- Main shelf of a disinfection robot: floor of the scanner slot in front, electrics behind, operator controls at the rear.
- Datum: robot centre on the shelf's underside, 236 above the floor; y rearward.
- Surrounding cover: inner faces at x ±203.5 and y ±253.5, corner radius 98.5.
- Inside this cover, the belt: the cheeks of a second cover, the band, with inner faces at x ±201, y -50 to 104; and the belt's lens, in to y -250.5 over x ±92. The belt's nuts pass the shelf as it is lowered: in to y -251.5 at x ±95, and to x ±201.5 at y -110.
- Supports below: two flanges, flat from x 96 to 112 each side, y -62 to 120, M5 threads at x ±104, y -50, 30 and 90.
- Pillars above, M8: (±130, -38) and (±130, 85). A foot on the robot's front corner puts up to 1,000 N on one front pillar.
- Deck posts, M4: (±172, 185) and (±100, 228). The latter pair takes up to 320 N.
- Scanner head: 50 mm across at (0, -200).
- Controls face rearward at y 252.5, below z 81: isolator, two buttons, charge socket, two sonars.
- Cables pass at both sides and the rear.
- 200 a year, indoors.

One sheet can be shelf, slot floor and control panel, which saves a bracket and its alignment. I use 5 mm S235, laser-cut, with a single bend, then powder coated.

The outline is 405 × 505, 1 mm inside the cover apart from a few notches. The rear flange is 208 wide and rises to z 80.5, with the round holes for the controls. Relief slots beside it keep the bend from tearing the plate.

The pillars stand 18 mm outside the supports, so 1,000 N on one gives 18 N m. Spread over about 52 mm of plate, that is 83 MPa. The rear posts bend the whole plate: 320 N at 108 mm behind the supports is 35 N m. The section there loses two 40 mm cable ways and keeps 320 mm, for an average of 26 MPa.

The scanner gets a 54 mm hole, with 2 mm all round for levelling. A third cable way, 130 × 22, lies in front of the flange.

The model, in FreeCAD:

```python
"""Middle plate. The floor of the scanner slot in front, the shelf for the electrics behind; its rear flange carries the controls.
Heights such as SLOT_Z0 and SONAR_Z count from the floor; the finished plate has z = 0 on its underside."""

import FreeCAD as App
import Part
from FreeCAD import Vector
from math import cos, pi, radians, sin

BODY_W, BODY_L, CORNER_R = 410, 510, 100
SIDE_X, END_Y = BODY_W / 2, BODY_L / 2
SKIN = 1.5  # sheet of the covers
EDGE_BREAK, SMALL_HOLE = 0.3, 25  # sheets too large to tumble are brushed, which breaks their cut edges; round holes under this size stay square
LAP_GAP = 1
INNER = -SKIN - LAP_GAP
SLOT_Z0 = 241
SLOT_END_Y = 4
DECK_Z0 = 317
COVER_TOP = DECK_Z0 - 0.5
FRONT_NOTCH = (202, 6)
STOP_HOLE = 22.3
FRAME_T = 5
MID_Z = SLOT_Z0 - FRAME_T
MID_SCREWS = [(s * 104, y) for s in (-1, 1) for y in (-50, 30, 90)]
PILLARS = [(s * 130, y) for s in (-1, 1) for y in (-38, 85)]
REAR_POSTS = [(s * x, y) for x, y in ((172, 185), (100, 228)) for s in (-1, 1)]  # the deck's posts on this plate
SIDE_WAY, SIDE_WAY_AT, REAR_WAY, REAR_WAY_Y = (40, 50), (172, 107), (130, 22), 216  # cable ways through the middle plate
WALL_APEX_Y, WALL_TAB_AT = -160, 138
BELT_SCREW_Y = -110
DOOR_W = 208
DOOR_SCREW_X = 95
DOOR_SCREW_ZS = (105.5, 265)
CONTROLS_Y = END_Y + INNER
DROP_ANGLE = 65
DROP_OUT = 35
DROP_FOOT_HOLES = [(-11, 0), (-19, 0)]
SCANNER_Y = -200
SCANNER_HEAD = 50
LEVELLERS = [(-42, -22), (-42, 22), (42, 0)]
STATUS_LAMP, STATUS_HOLES = (130, 12, 12), 142
STATUS_AT = (0, -END_Y + FRONT_NOTCH[1] + STATUS_LAMP[1] / 2)
COMPUTER_TRAY_SCREWS = [(s * 24, -146) for s in (-1, 1)]  # computer and controller ride on trays, whose screws stand clear of the top plate
DIN_Y = 160
DIN_SCREW_X = 170
DIN_ROW = [("End stop", 8), ("Distribution block", 18), ("Safety relay", 67.5), ("Converter", 32), ("Contactor", 18), ("Contactor", 18), ("Main fuse", 18), ("Fuse block", 70),
           ("Contactor", 18), ("Contactor", 18), ("Leakage breaker", 18), ("Earth block", 15), ("End stop", 8)]
DIN_XS = [sum(w for _, w in DIN_ROW[:k]) + width / 2 - sum(w for _, w in DIN_ROW) / 2 for k, (_, width) in enumerate(DIN_ROW)]
BOARD_AT = (-88, 23.5)
BOARD_TRAY_SCREWS = [(s * 15, -80) for s in (-1, 1)]
MID_EARTH_AT = (120, 55)
BELT_STRAP_AT = (188, 163)
BAND_STRAP_AT = (165, 50)
CLEAT_WALL = 2
CLEAT_EAR = 10
CLEAT_SIZES = {  # a cleat's bores (place across, diameter)
    "Mains cleat": [(0, 5)], "Feed cleat": [(0, 5), (8, 3.5), (14, 3.5)], "Pair cleat": [(0, 3.5), (6, 3.5)]}
FEED_Y = 96  # the inverter's three leads run along the tray's front wall, through the left duct, and out to the side way
MAINS_YS = (-15, -131)  # the ballasts' feed rises beside the top plate, and crosses the shelf in front of the column
ISOLATOR_AT, ISOLATOR_HOLES = (62, 280), 36  # on the flange with the controls: (x, z)
BUTTONS, CHARGE_SOCKET_AT, BUTTON_D = [(-66, 298), (-66, 270)], (0, 270), 16  # reset, brake release
SONAR_Z = 296
SONAR_X = 24
SONAR_HOLE = 20
CLEAR = {3: 3.4, 4: 4.5, 5: 5.5, 6: 6.6, 8: 9}
CLINCH_D = 7.9


def spot(origin, turn, point):
    """The plan position of a point on a part that stands at origin, turned about z."""
    place = App.Placement(Vector(origin[0], origin[1], 0), App.Rotation(Vector(0, 0, 1), turn))
    p = place.multVec(Vector(point[0], point[1], 0))
    return p.x, p.y


def grid(w, l, about=(0, 0)):
    """The corners of a hole pattern w x l; two holes if one size is 0."""
    return sorted({(about[0] + sx * w / 2, about[1] + sy * l / 2) for sx in (-1, 1) for sy in (-1, 1)})


SIDES = (1, -1)  # left, right
DROP_FOOT_SCREWS = [spot((s * (SIDE_X - CORNER_R), END_Y - CORNER_R), 90 - s * (90 - DROP_ANGLE), (DROP_OUT + x, y)) for s in SIDES for x, y in DROP_FOOT_HOLES]
TRAY_SCREWS = COMPUTER_TRAY_SCREWS + [spot(BOARD_AT, -90, p) for p in BOARD_TRAY_SCREWS]
DIN_SCREWS = grid(2 * DIN_SCREW_X, 0, (0, DIN_Y))
LEVELLING_SCREWS = [(x, y + SCANNER_Y) for x, y in LEVELLERS]
HIGH_DOOR_SCREWS = [(s * DOOR_SCREW_X, DOOR_SCREW_ZS[1]) for s in SIDES]
WALL_END_X = SIDE_X + INNER - SKIN
WALL_KNEE_X = WALL_END_X - (SLOT_END_Y - WALL_APEX_Y)  # the slot wall runs back at 45 degrees, along the edge of the scanner's field
WALL_TABS = [((0, WALL_APEX_Y), 90)] + [((s * (WALL_KNEE_X + WALL_TAB_AT), WALL_APEX_Y + WALL_TAB_AT), 90 + s * 45) for s in SIDES]
WALL_SCREWS = [spot(origin, turn, (11, 0)) for origin, turn in WALL_TABS]
REAR_SONARS = [(s * SONAR_X, SONAR_Z) for s in SIDES]
ISOLATOR_SCREWS = grid(ISOLATOR_HOLES, 0, ISOLATOR_AT)
PANEL_PARTS = BUTTONS + [CHARGE_SOCKET_AT]


def din_columns(width):
    count = max(2, int(width / 7.5))
    return [(k - (count - 1) / 2) * width / count for k in range(count)]


def cleat_screw(name):
    """On a cleat's ear, beside its first bore."""
    return 0, -CLEAT_SIZES[name][0][1] / 2 - CLEAT_WALL - CLEAT_EAR / 2


LAMP_OUT_X = DIN_XS[8] + din_columns(DIN_ROW[8][1])[0]
CLEATS = [  # its kind, its place, and its turn about z
    ("Feed cleat", (145, FEED_Y), 0), ("Pair cleat", (115, FEED_Y + CLEAT_SIZES["Feed cleat"][1][0]), 0),
    *[("Mains cleat", (LAMP_OUT_X, y), -90) for y in (75, 10)], ("Mains cleat", (125, MAINS_YS[0]), 180)]
CLEAT_SCREWS = [spot(origin, turn, cleat_screw(name)) for name, origin, turn in CLEATS]


def block(w, l, about=(0, 0), r=0):
    """A block as thick as the plate, centred in plan, with its upright edges rounded."""
    box = Part.makeBox(w, l, FRAME_T, Vector(about[0] - w / 2, about[1] - l / 2, 0))
    if r:
        box = box.makeFillet(r, [e for e in box.Edges if e.BoundBox.ZLength > FRAME_T / 2])
    return box


def flange(line_start, width, t):
    """The folded flange, from its root in the plate up to the cover; the inside radius is one thickness."""
    y, z, top = CONTROLS_Y - 2 * t, 2 * t, COVER_TOP - MID_Z  # the bend's axis

    def p(py, pz):
        return Vector(-width / 2, py, pz)

    def bend(r):
        return Part.Arc(p(y, z - r), p(y + r * sin(radians(45)), z - r * cos(radians(45))), p(y + r, z)).toShape()

    def line(a, b):
        return Part.LineSegment(a, b).toShape()

    section = Part.Wire([
        line(p(line_start, 0), p(y, 0)),
        bend(2 * t),
        line(p(y + 2 * t, z), p(y + 2 * t, top)),
        line(p(y + 2 * t, top), p(y + t, top)),
        line(p(y + t, top), p(y + t, z)),
        bend(t),
        line(p(y, t), p(line_start, t)),
        line(p(line_start, t), p(line_start, 0))])
    return Part.Face(section).extrude(Vector(width, 0, 0))


def circles(points, d):
    """Drills through the plate."""
    return [Part.makeCylinder(d / 2, FRAME_T + 2, Vector(x, y, -1)) for x, y in points]


def holes(points, d, depth=10):
    """Drills through the flange, at (x, z) with z from the floor."""
    return [Part.makeCylinder(d / 2, depth, Vector(x, END_Y, z - MID_Z), Vector(0, -1, 0)) for x, z in points]


def break_edges(sheet, t, size):
    """Breaks a sheet's cut edges on both faces."""
    cuts, rims = [], []
    for face in sheet.Faces:
        if 2 * face.Area < t * sum(e.Length for e in face.Edges):
            cuts.append(face)
        else:
            rims.extend(face.Edges)
    edges = [e for face in cuts for e in face.Edges
             if any(e.isSame(rim) for rim in rims) and not (len(e.Vertexes) == 1 and e.Length < pi * SMALL_HOLE)]
    return sheet.makeChamfer(size, edges)


tab_in = 16
plate = block(BODY_W + 2 * INNER, BODY_L + 2 * INNER, r=CORNER_R + INNER)

cutters = [block(10, 200, p) for p in grid(BODY_W, 0, (0, 45))]  # room for the band's cheeks
cutters.append(block(FRONT_NOTCH[0], 2 * FRONT_NOTCH[1], (0, -END_Y)))  # the belt's lens and nuts pass here
cutters += [block(10, CLINCH_D + 6, p) for p in grid(BODY_W, 0, (0, BELT_SCREW_Y))]
cutters.append(block(DOOR_W + 2 * FRAME_T, 2 * tab_in, (0, END_Y)))
cutters += [block(*SIDE_WAY, p, 10) for p in grid(2 * SIDE_WAY_AT[0], 0, (0, SIDE_WAY_AT[1]))]
cutters.append(block(*REAR_WAY, (0, REAR_WAY_Y), 10))
plate = plate.cut(cutters)

plate = plate.fuse(flange(CONTROLS_Y - FRAME_T / 2 - tab_in, DOOR_W, FRAME_T)).removeSplitter()

drills = circles([(0, SCANNER_Y)], SCANNER_HEAD + 4)
drills += circles(LEVELLING_SCREWS, CLEAR[4])
drills += circles(MID_SCREWS, CLEAR[5])
drills += circles(PILLARS, CLEAR[8])
drills += circles(TRAY_SCREWS + WALL_SCREWS + CLEAT_SCREWS + DIN_SCREWS + REAR_POSTS + [MID_EARTH_AT, BELT_STRAP_AT, BAND_STRAP_AT], 4)
drills += circles(grid(STATUS_HOLES, 0, STATUS_AT) + DROP_FOOT_SCREWS, 3)
for points, d in ((HIGH_DOOR_SCREWS, 4), (ISOLATOR_SCREWS, CLEAR[4]), ([ISOLATOR_AT], STOP_HOLE), (PANEL_PARTS, BUTTON_D + 0.2), (REAR_SONARS, SONAR_HOLE)):
    drills += holes(points, d)
plate = plate.cut(drills)

result = break_edges(plate, FRAME_T, EDGE_BREAK)
Part.show(result)
```
